A tracked carrier tightens each track by moving its rear axle along a slot in the hull's side plate. This part, inside the hull, is the nut of the M8 screw that runs along the axle and clamps it to the plate, and it is what the tension screw pulls. From the axle's normal position, the axle moves 10 mm back and 30 mm forward; forward is only for fitting the track. The slot is 20.3 mm high and runs from 20 mm behind that position to 40 mm ahead. The M8 tension screw lies fore and aft, 13 mm below the axle and 7 mm in from the plate. It enters from the rear wall, 62 mm behind the axle, and ends 14 mm ahead of it. The track pulls forward with up to 1.4 kN plus its own tension. Water must be kept out of the slot in normal running. Yearly need: 120.

A plain bar does all three jobs: nut, pull block and slot cover. I saw it from 6061, 76 x 36 x 14 mm, then drill and tap it. Measured from the axle's hole it reaches 23 mm back and 53 mm forward, so it covers the slot from the normal position to 10 mm back. With the axle right forward the slot's rear end is open, but only while a track is fitted.

The axle's M8 thread runs through the full 14 mm. The tension screw has 24 mm of thread at the rear end, and a 9 mm bore runs on from there so that the screw's tip stays free as the block comes back. With the axle fully forward, about 7 mm of thread still engages. The bar is set 4 mm low, which leaves 4.5 mm of metal under the tension bore.

CAD program (CadQuery, mm):

```python
"""Slider. The nut of the centre screw; it covers the slot, and the tension screw draws it back"""

import cadquery as cq

CLEAR = {3: 3.4, 4: 4.5, 5: 5.5, 6: 6.6, 8: 9, 10: 11}  # ISO 273 clearance holes
SLIDER_TAP = 24
TENSION_DROP, SLIDER, SLIDER_TAIL, SLIDER_DROP = 13, (76, 36, 14), 23, 4

slider = (
    cq.Workplane("XY", origin=(-SLIDER_TAIL, -SLIDER_DROP, 0))
    .box(*SLIDER, centered=(False, True, False))
    .faces(">Z")
    .workplane(origin=(0, 0, 0))
    .hole(8)  # M8
    .copyWorkplane(
        cq.Workplane("YZ", origin=(SLIDER[0] - SLIDER_TAIL, -TENSION_DROP, SLIDER[2] / 2))
    )
    .cboreHole(8, CLEAR[8], SLIDER[0] - SLIDER_TAP)  # M8
)

result = slider
```
